Each pole of a 200 A main breaker has a cable terminal at both ends, and one part is to serve all six places. Datum: the clamping screw's axis, z 0 on the case; the conductor enters along y; millimetres.

- Conductor: a cable of 4 AWG to 300 kcmil, 5.9 to 16 across, or a copper rod of 10.
- It is pressed onto the breaker's own copper strap, 17.6 wide and 3 thick, whose underside lies at z 7.5.
- Clamping screw: M16 x 1.5 from the front, 28 N m.
- An M3 screw from behind the case passes up at x 4 into a thread in the strap.
- The case pocket is 24.5 wide and runs from y −10.3 to 12.3. It takes the torque.
- At the line end a gas hood rests on the lug at z 44.
- Dry indoor air of 40 °C. 120,000 a year.

Cable and strap are squeezed together inside a closed ring, so the clamping force of 28,000 / (0.2 × 16) = 8.8 kN never reaches the plastic case. At 120,000 a year the ring is sawn from a hollow aluminium extrusion, tapped, drilled and tinned.

The window is 18 mm wide, just over the strap's 17.6 mm, and 20.5 mm high. With the strap in place, 17.5 mm remain for the cable. Its upper corners are rounded to 4 mm, where roof and walls meet under load.

The walls are 3 mm thick and 22 mm long. Together they have 132 mm², and 8,750 / 132 = 66 MPa of mean tension. The roof fills the height up to the hood and gives the screw 16 mm of thread, over ten turns.

The floor is 7.5 mm thick, which brings the strap to its level. It is worked harder than the walls: the copper rod presses on its middle, 21 mm lie between the middles of the walls, and it bends with up to 8,750 × 21 / 4 = 45,900 N mm. Its section of 22 × 7.5² / 6 = 206 mm³ then bears 223 MPa, somewhat less as the strap spreads the load. The extrusion must therefore be 6061-T6, which yields at 240 MPa; a softer alloy would let the floor bow. Its 3.5 mm hole lets the M3 screw through to hold lug and strap together. The flat outside, 24 x 22 mm, sits in the pocket and cannot turn.

CAD program (OpenSCAD, mm):

```openscad
// Breaker lug.

$fn = 96;

CLEAR = 3.5;  // clearance hole
LUG_SCREW_D = 16;
LUG_W = 24;  // 4 AWG to 300 kcmil, tightened with 28 N m
LUG_H = 44;
LUG_FLOOR = 7.5;
LUG_WINDOW = [18, 20.5];
LUG_WINDOW_R = 4;
LUG_R = 1;
LUG_BACK = -10;
LUG_MOUTH = 12;
LUG_FIX_X = 4;  // the tip of the screw that holds lug and strap lies beside the conductor
eps = 0.01;


module holes(places, d, zs) {
    for (p = places)
        translate([p[0], p[1], zs[0] - eps])
            cylinder(d = d, h = zs[1] - zs[0] + 2 * eps);
}


// Square at the floor, rounded at the top
module window() {
    straight = LUG_WINDOW[1] - LUG_WINDOW_R;
    hull() {
        translate([-LUG_WINDOW[0] / 2, 0])
            square([LUG_WINDOW[0], straight]);
        for (side = [-1, 1])
            translate([side * (LUG_WINDOW[0] / 2 - LUG_WINDOW_R), straight])
                circle(LUG_WINDOW_R);
    }
}


module profile() {
    difference() {
        translate([-LUG_W / 2, 0])
            offset(r = LUG_R) offset(delta = -LUG_R)
                square([LUG_W, LUG_H]);
        translate([0, LUG_FLOOR])
            window();
    }
}


module lug() {
    difference() {
        translate([0, LUG_MOUTH, 0])
            rotate([90, 0, 0])
                linear_extrude(height = LUG_MOUTH - LUG_BACK)
                    profile();
        holes([[0, 0]], LUG_SCREW_D, [LUG_H / 2, LUG_H]);
        holes([[LUG_FIX_X, 0]], CLEAR, [0, LUG_FLOOR]);
    }
}


lug();
```
